Needed: the inboard half of a swinging gearbox that carries a floor robot's right drive wheel, 100,000 a year. Coordinates in mm: x forward of the robot's centre, y above the floor, z outboard from the motor's face.

- Motor at (30, 29), on the inboard side: can 24.4 × 30.8, boss 6.4 × 1.6, two M2.5 holes 17 apart, square to the line to the first gear.
- The arm swings 24° about the motor's axis, in a 28.3 bore at z −2.5 to −0.8 and a half-round cradle of radius 14 at z −10.5 to −8.1. A wall at z −0.8 takes side thrust.
- Steel pins 2 × 12 at (19.28, 38.00), (5.08, 41.80) and (−4.06, 28.97), starting at z 0.25, 1.2 and 4.8. Gear hubs start at z 2.8, 4.7 and 7.5; wheel tips reach radius 10.9, 11.2 and 11.7.
- Output shaft at (−23, 34): bush 8 × 11 × 3 from z 0.8, gear tip radius 15.0.
- Lid meets it at z 11 and holds the far ends of the pins, with screws 2.2 at (33, 45), (−8, 50) and (12, 26.1).
- Up to 42 N on the third pin; 17 N on the bush from the robot's weight alone. Dust and grease.

The case locates five shafts and is itself the pivot, so everything belongs in one piece from one mould. ABS holds the positions well and its loads are low: even if the third pin's seat took all 42 N, the pressure would be 42/(2 × 2.25) = 9 MPa. But the pins stretch their holes by 0.03/1.97 = 1.5 %, and ABS held at such a strain cracks in many greases and oils. The grease, and the oil in the bush, must therefore be grades that their makers approve for ABS, tried on pressed cases before release.

The outline is a belt drawn round the gears, with about 0.5 mm beyond their tips and a 1.6 mm wall. The whole depth opens toward the lid, so the tool needs no slides.

A sleeve 11 mm long surrounds the motor. It tapers from 28 to 27.7 mm outside, turns in the bore and reaches into the cradle. Using the motor's own axis as pivot saves a separate bearing beside it.

Pins press into 1.97 mm holes in raised bosses, which stop 0.15 mm short of the gear hubs. The third boss is cored from outside, since it would otherwise be a thick lump. Three pips, 0.45 mm high, take the side thrust on a small area. Three corner bosses receive the lid's screws.

The model, in CadQuery:

```python
"""Right wheel case. It is drawn as the left one, with x toward the robot's rear, and mirrored at the end."""

from math import acos, atan2, cos, degrees, dist, radians, sin, tan
import cadquery as cq

SIDES = (1, -1)  # left, right
THIN = 1.6
DRAFT, RIB_DRAFT = 1, 0.6
PRESS = 0.03
LEAD_IN = 0.3
PILOT_S = 1.7
STAGES = [(0.5, 14, 42, 2.5), (0.6, 13, 36, 2.5), (0.7, 13, 32, 3), (0.8, 13, 36, 3.8)]
SHIFT = 0.3
GEAR_GAP = 0.3
CENTRES = [m * (a + b) / 2 for m, a, b, _ in STAGES]
PLANES = [THIN + GEAR_GAP + sum(s[3] + GEAR_GAP for s in STAGES[:k]) for k in range(len(STAGES))]
CASE_SPLIT = 11
WEB_T = 1.6
PIN_D = 2
Z_PINS = (0.25, 1.2, 4.8)
SHAFT_D = 8
BUSH_D = 11
BUSH_L = 3
BUSH_LIP = 0.8
WHEEL_Y = 23
WHEEL_D = 68
WHEEL_Z = WHEEL_D / 2
PIVOT_Y = -30
PIVOT_Z = 29
CASE_SCREWS = [(-33, 45), (8, 50), (-12, 26.1)]  # rearward and up, like the names in _Y and _Z
SLEEVE_D = 28
SLEEVE_L = 11


def polar(r, angle, about=(0, 0)):
    return about[0] + r * cos(radians(angle)), about[1] + r * sin(radians(angle))


def heading(a, b):
    return degrees(atan2(b[1] - a[1], b[0] - a[0]))


def belt(circles, z, grow=0):
    """A wire at height z drawn round circles (x, y, r), counter-clockwise; a negative r is a hollow bend."""
    circles, spans, edges = [(x, y, r + grow) for x, y, r in circles], [], []
    pairs = list(zip(circles, circles[1:] + circles[:1]))
    for a, b in pairs:
        spans.append(heading(a, b) - degrees(acos((a[2] - b[2]) / dist(a[:2], b[:2]))))
    for k, (a, b) in enumerate(pairs):
        sweep = (spans[k] - spans[k - 1]) % 360 - (360 if a[2] < 0 else 0)
        start, middle, end = (cq.Vector(*polar(a[2], spans[k - 1] + f * sweep, a), z) for f in (0, 0.5, 1))
        edges.append(cq.Edge.makeThreePointArc(start, middle, end))
        edges.append(cq.Edge.makeLine(end, cq.Vector(*polar(b[2], spans[k], b), z)))
    return cq.Wire.assembleEdges(edges)


def belt_prism(circles, z0, z1, draft, grow=0):
    """The belt, true to size at z0, carried to z1; it narrows by the draft on the way."""
    narrowed = grow - abs(z1 - z0) * tan(radians(draft))
    return cq.Workplane(obj=cq.Solid.makeLoft([belt(circles, z0, grow), belt(circles, z1, narrowed)], True))


def discs(points, d, z0, z1, draft=0):
    """Round prisms, true to size at z0; they narrow by the draft on the way to z1."""
    places = cq.Workplane("XY", origin=(0, 0, z0)).pushPoints([p[:2] for p in points])
    if not draft:
        return places.circle(d / 2).extrude(z1 - z0)
    height = abs(z1 - z0)
    cone = cq.Solid.makeCone(d / 2, d / 2 - height * tan(radians(draft)), height,
                             cq.Vector(0, 0, 0), cq.Vector(0, 0, 1 if z1 > z0 else -1))
    return places.eachpoint(lambda loc: cone.moved(loc), True)


def pilots(points, d, z0, z1):
    """Cored holes for thread-forming screws, from their mouth at z0."""
    return discs(points, d + 0.05, z0, z1, RIB_DRAFT)


def lead_in(points, d, z, way, size=LEAD_IN):
    """Chamfers the mouths of holes at height z; way is 1 where they open upward, -1 where downward."""
    return discs(points, d + 2 * size, z, z - way * (size + 0.2), 45)


GEAR_ROOMS = [14.2] + [m * (b / 2 + 1 - SHIFT) + 0.5 + THIN for m, _, b, _ in STAGES]  # outer radius round the motor and each wheel
HUB_FEET = [PLANES[0] + STAGES[0][3] - WEB_T, *PLANES[1:3]]  # the first gear is hollow below its web, to lengthen its pin's seat
MOTOR_BOSS, MOTOR_PITCH = 6.4, 17  # boss on the motor's face, and distance between its two holes


def chain(start, lengths, angles):
    points = [start]
    for length, angle in zip(lengths, angles):
        points.append(polar(length, angle, points[-1]))
    return points


def elbow(a, b, ra, rb):
    """The point ra from a and rb from b that lies to the right of the line from a to b."""
    d = dist(a, b)
    return polar(ra, heading(a, b) - degrees(acos((ra ** 2 + d ** 2 - rb ** 2) / (2 * ra * d))), a)


WHEEL_TRAIN = chain((PIVOT_Y, PIVOT_Z), CENTRES, (40, 15))
WHEEL_TRAIN += [elbow(WHEEL_TRAIN[2], (WHEEL_Y, WHEEL_Z), *CENTRES[2:]), (WHEEL_Y, WHEEL_Z)]


def motor_holes(train, pitch=MOTOR_PITCH):
    return [polar(pitch / 2, heading(*train[:2]) + s * 90, train[0]) for s in SIDES]


def motor_half(circles, train):
    """The case's shell, with its seats for the motor, the pins and the bush."""
    half = belt_prism(circles, CASE_SPLIT, 0, RIB_DRAFT)
    half = half.cut(belt_prism(circles, CASE_SPLIT, THIN, RIB_DRAFT, grow=-THIN))
    for k in range(3):
        half = half.union(discs([train[k + 1]], 4.8, THIN, HUB_FEET[k] - 0.15, RIB_DRAFT))
    half = (
        half.union(discs([train[4]], BUSH_D + 3, THIN, BUSH_LIP + BUSH_L))
        .union(discs([train[1]], 3, 0, -0.45))
        .cut(discs([train[3]], 2.2, 0, Z_PINS[2] - THIN, DRAFT))
        .cut(discs([train[4]], BUSH_D - 0.05, BUSH_LIP, BUSH_LIP + BUSH_L))
        .cut(discs([train[4]], SHAFT_D + 1.2, 0, BUSH_LIP))
        .cut(discs([train[0]], MOTOR_BOSS + 0.1, 0, THIN))
        .cut(discs(motor_holes(train), 2.8, 0, THIN))
    )
    for k in range(3):
        half = half.cut(discs([train[k + 1]], PIN_D - PRESS, Z_PINS[k], CASE_SPLIT))
        half = half.cut(lead_in([train[k + 1]], PIN_D - PRESS, HUB_FEET[k] - 0.15, 1))
    half = half.cut(lead_in(train[4:], BUSH_D - 0.05, BUSH_LIP + BUSH_L, 1))
    return half.cut(lead_in(train[:1], MOTOR_BOSS + 0.1, 0, -1))


ARM_CIRCLES = [(*WHEEL_TRAIN[0], GEAR_ROOMS[0]), (-10.1, 19.5, -3), (*WHEEL_TRAIN[3], GEAR_ROOMS[3]), (*WHEEL_TRAIN[4], GEAR_ROOMS[4]),
               (*CASE_SCREWS[1], 4.2), (*WHEEL_TRAIN[2], GEAR_ROOMS[2]), (*CASE_SCREWS[0], 4.2)]


def make_left_wheel_case():
    case = motor_half(ARM_CIRCLES, WHEEL_TRAIN)
    case = case.union(discs(CASE_SCREWS, 5.6, THIN, CASE_SPLIT, RIB_DRAFT))
    case = case.cut(pilots(CASE_SCREWS, PILOT_S, CASE_SPLIT, THIN))
    # the sleeve round the motor is the inner pivot; two more pips share the thrust with the one under the first pin
    sleeve = (
        cq.Workplane("XZ", origin=(*WHEEL_TRAIN[0], 0))
        .polyline([(12.3, 0), (SLEEVE_D / 2, 0), (SLEEVE_D / 2 - 0.16, -SLEEVE_L), (12.5, -SLEEVE_L)])
        .close()
        .revolve(360, (0, 0, 0), (0, 1, 0))
    )
    return case.union(sleeve).union(discs([(-12, 44), (-11, 32)], 3, 0, -0.45))


result = make_left_wheel_case().mirror("YZ")
```
